- This part closes the encoder's room at the rear of a servo motor and carries the encoder socket. IP67, 200,000 a year.
- Datum: joint face, on the motor axis; z rearward, y up, in mm.
- Bracket in front: spigot 55.97 across, 2.4 long, with a 56 x 1 O-ring. Four M3 x 16 button screws at (16.5, 26.8) and its quarter turns enter it by 7.4.
- Inside: boards and connector reach z 14.9, the encoder board 40 mm across; wires run out to radius 24.7, from the socket round the -x side and the bottom to the connector on the +x side.
- Socket on top: underside at y 29.4, centre at x -8, z 9.6; 7.7 mm pilot, 8.5 x 1 O-ring. Its flange is 20.6 mm along x and 15.6 along z, on a foot of 19.4 x 14.4 that is 1.4 high. Its M2 screws, at (x -15.2, z 12.6) and (x -0.8, z 6.6), reach 3.5 below its underside.
- Outside: within a 60 mm square and 18.3 mm long. Screwdrivers pass along the four corners to M5 screws on a 70 mm circle.

A closed, thin-walled box with a sealed joint is a die casting at this volume. It is A380, with the joint turned, the socket's seat milled, and paint over the rest.

The cover is 18.3 mm long with a 2 mm end wall, which leaves 1.4 mm behind the connector. The room starts 54.2 mm across and narrows with 2° of draft. The screw heads sit in open recesses at z 8.6, so 16 mm screws reach 7.4 mm into the bracket.

One socket screw enters where the wall over the room is under 3 mm, less than the 3.5 mm the screw needs. A boss inside closes that hole off from the sealed room. The other screw has enough metal already.

The socket's flat seat begins 2.1 mm behind the joint. Carried right to the joint, it would leave only 0.6 mm of wall over the O-ring's gland. Stopped there, the lip keeps 1.2 mm and its cast skin. On the -x side, where the band at the joint is set back 0.4 mm, the lip is 0.8 mm thick.

CAD program (CadQuery, mm):

```python
"""Encoder cover. Here z counts from the motor's mounting face: the joint face, the brief's z 0, is at z = 51.2."""

import math
import cadquery as cq

SIDE = 60
RELIEF, RELIEF_R, EDGE_R = 19.4, 6, 1  # half width of the flats; the corner reliefs clear the M5 mounting bolts
COVER_FROM = 51.2
REAR_END = 69.5
DRAFT, CORE_DRAFT, PIN_DRAFT = 1, 2, 3  # degrees: outside, inside, in small pockets
STOCK = 0.4  # left on cast faces that are machined
BREAK, CAST_R = 0.3, 0.6  # lead-in chamfers; inside corners of castings and mouldings
TIE_AT = (26.8, 16.5)
COVER_SCREW_AT = TIE_AT[::-1]
NOTCH_W = 6.8
COVER_LUG_TO = 59.8
PITCH = {2: 0.4, 2.5: 0.45, 3: 0.5}
CLEARANCE = {2: 2.4, 3: 3.4}
DRILL_POINT = 140
REGISTER_D = 56
REGISTER_DEPTH = 2.5
GLAND_D = 57.6
GLAND_DEPTH = 1.25
ROOM_D = 54.2
COVER_WALL, COVER_POCKET_D, COVER_POCKET_DEPTH = 2, 3.6, 7
PANEL_FROM, PANEL_TOP, PANEL_STEP = 52.7, 13.4, 0.4
SOCKET_AT, SOCKET_SEAT = (-8, 60.8), 29.4
SOCKET_SCREWS = ((-7.2, -3), (7.2, 3))
SOCKET_THREAD_DEPTH = 4.2
WIRE_HOLE_D = 7.8
SOCKET_BOSS_W = 5.4
SOCKET_BOSS_UNDER = 22.6
CAP_WALL = 1
CAP_L = 19.8
CAP_FLARE = 1.3
CAP_GRIP = 0.1
SOCKET_RIM = CAP_FLARE - CAP_WALL + CAP_GRIP
SOCKET_L = CAP_L + 2 * SOCKET_RIM
SEAT_EDGE = SOCKET_AT[0] + SOCKET_L / 2 + 0.3
SEAT_FROM, SEAT_R = 53.3, 3.2  # the milled seat begins behind the cover's gland, whose lip keeps its cast skin


def tan(degrees):
    return math.tan(math.radians(degrees))


def pinwheel(point):
    x, y = point
    return [(x, y), (-y, x), (-x, -y), (y, -x)]


def level(z):
    return cq.Workplane("XY", origin=(0, 0, z))


def top_plane(height, x=0, z=0):
    """A workplane on the socket side of a housing, with its z pointing out."""
    return cq.Workplane(cq.Plane(origin=(x, height, z), xDir=(1, 0, 0), normal=(0, 1, 0)))


def turned(points):
    """A solid of revolution about z through (radius, z) points."""
    return cq.Workplane("XZ").polyline(points).close().revolve(360, (0, 0, 0), (0, 1, 0))


def edges_at(body, z):
    """The edges that lie in one level."""
    return body.edges().filter(lambda e: abs(e.Center().z - z) < 0.001 and e.BoundingBox().zlen < 0.01)


def drill_depth(d, thread):
    """Depth of the tap drill's full diameter under a blind thread."""
    return thread + 2 * PITCH[d]


def tapped_hole(d, thread):
    """A blind tapped hole from z = 0 downward, with its lead-in and the drill's point."""
    core, full = (d - PITCH[d]) / 2, drill_depth(d, thread)
    return turned([(0, 0.5), (d / 2 + 0.15, 0.5), (d / 2 + 0.15, 0), (d / 2, -0.15), (d / 2, -thread), (core, -thread), (core, -full), (0, -full - core / tan(DRILL_POINT / 2))])


def register(face, way):
    """The room for a spigot and its O-ring, behind a joint face."""
    r, gland = REGISTER_D / 2, GLAND_D / 2
    steps = [(gland + BREAK, -1), (gland + BREAK, 0), (gland, BREAK), (gland, GLAND_DEPTH), (r + 0.15, GLAND_DEPTH), (r, GLAND_DEPTH + 0.15), (r, REGISTER_DEPTH), (25, REGISTER_DEPTH), (25, -1)]
    return turned([(radius, face + way * depth) for radius, depth in steps])


def body_outline():
    inner = RELIEF + 0.5
    return (
        cq.Sketch()
        .rect(SIDE, SIDE)
        .rarray(2 * RELIEF + SIDE, 2 * RELIEF + SIDE, 2, 2)
        .rect(SIDE, SIDE, mode="s")
        .reset()
        .vertices(">X or <X or >Y or <Y")
        .fillet(EDGE_R)
        .reset()
        .vertices(cq.selectors.BoxSelector((-inner, -inner, -1), (inner, inner, 1)))
        .fillet(RELIEF_R)
        .reset()
    )


def cover_casting():
    mouth, step, floor = COVER_FROM - STOCK, COVER_FROM + REGISTER_DEPTH - STOCK, REAR_END - COVER_WALL
    casting = (
        level(mouth)
        .placeSketch(body_outline())
        .extrude(REAR_END - mouth, taper=DRAFT)
        .faces(">Z")
        .edges()
        .fillet(0.6)
    )
    # The band at the joint is set back in front of the side panel
    casting = casting.cut(
        level(mouth)
        .center(PANEL_STEP - SIDE / 2 - 1, PANEL_TOP - SIDE / 2)
        .rect(2, SIDE)
        .extrude(PANEL_FROM - mouth, taper=DRAFT)
    )
    # Recesses for the screw heads
    notch_r = NOTCH_W / 2 + 0.2
    casting = casting.cut(
        level(REAR_END)
        .pushPoints(pinwheel([v - notch_r + 8 for v in COVER_SCREW_AT]))
        .rect(16 - 2 * notch_r, 16 - 2 * notch_r)
        .offset2D(notch_r)
        .extrude(COVER_LUG_TO - REAR_END, taper=1.5)
    )
    # The encoder's room, with a wall round each recess
    corners = ROOM_D / 2 - 1
    room = (
        cq.Sketch()
        .circle(ROOM_D / 2)
        .push(pinwheel(COVER_SCREW_AT))
        .circle(NOTCH_W / 2 + 1.6, mode="s")
        .reset()
        .clean()
        .vertices(cq.selectors.BoxSelector((-corners, -corners, -1), (corners, corners, 1)))
        .fillet(3)
        .reset()
    )
    casting = casting.cut(level(step).placeSketch(room).extrude(floor - step, taper=CORE_DRAFT))
    casting = edges_at(casting, floor).fillet(1)
    # A boss that keeps the socket's inner screw out of the sealed room
    boss_x = SOCKET_AT[0] + SOCKET_SCREWS[1][0]
    boss_l = SOCKET_SEAT - SOCKET_BOSS_UNDER
    boss_end = SOCKET_AT[1] - SOCKET_SCREWS[1][1] - SOCKET_BOSS_W / 2
    casting = casting.union(
        level(floor + 0.5)
        .center(boss_x, SOCKET_BOSS_UNDER + boss_l / 2)
        .rect(SOCKET_BOSS_W - 3, boss_l - 3)
        .offset2D(1.5)
        .extrude(boss_end - floor - 0.5, taper=CORE_DRAFT)
    )
    # Its corners with the floor and with the wall of the room
    left, right = boss_x - SOCKET_BOSS_W / 2 - 0.2, boss_x + SOCKET_BOSS_W / 2 + 0.2
    at_floor = cq.selectors.BoxSelector((left, SOCKET_BOSS_UNDER - 0.5, floor - 0.6), (right, 27.5, floor + 0.2))
    at_wall = cq.selectors.BoxSelector((left, 26.3, boss_end - 0.2), (right, 27.5, floor - 0.6))
    casting = casting.edges(at_floor + at_wall).fillet(CAST_R)
    casting = casting.cut(level(mouth).circle(REGISTER_D / 2 - STOCK).extrude(step - mouth, taper=PIN_DRAFT))
    # Cored screw holes, and pockets that thin the four free lobes
    casting = casting.cut(
        level(mouth)
        .pushPoints(pinwheel(COVER_SCREW_AT))
        .circle(CLEARANCE[3] / 2 - 0.05)
        .extrude(COVER_LUG_TO - mouth, taper=2.4)
    )
    return casting.cut(
        level(mouth)
        .pushPoints(pinwheel(TIE_AT))
        .circle(COVER_POCKET_D / 2)
        .extrude(COVER_POCKET_DEPTH, taper=PIN_DRAFT)
    )


cover = (
    cover_casting()
    .cut(level(COVER_FROM).rect(2 * SIDE, 2 * SIDE).extrude(-5))
    .cut(register(COVER_FROM, 1))
    .copyWorkplane(level(REAR_END))
    .pushPoints(pinwheel(COVER_SCREW_AT))
    .hole(CLEARANCE[3], REAR_END)
)
# Seat, wire hole and threads of the encoder socket
cover = cover.cut(
    top_plane(SOCKET_SEAT, SEAT_EDGE, SEAT_FROM)
    .center(-SIDE / 2, -SIDE / 2)
    .rect(SIDE - 2 * SEAT_R, SIDE - 2 * SEAT_R)
    .offset2D(SEAT_R)
    .extrude(1)
)
socket = top_plane(SOCKET_SEAT, *SOCKET_AT)
cover = cover.copyWorkplane(socket).pushPoints([(0, 0)]).cskHole(WIRE_HOLE_D, WIRE_HOLE_D + 0.3, 90, 8)
thread = tapped_hole(2, SOCKET_THREAD_DEPTH).val()
cover = cover.cut(socket.pushPoints(SOCKET_SCREWS).eachpoint(lambda loc: thread.moved(loc), True))

result = cover
```
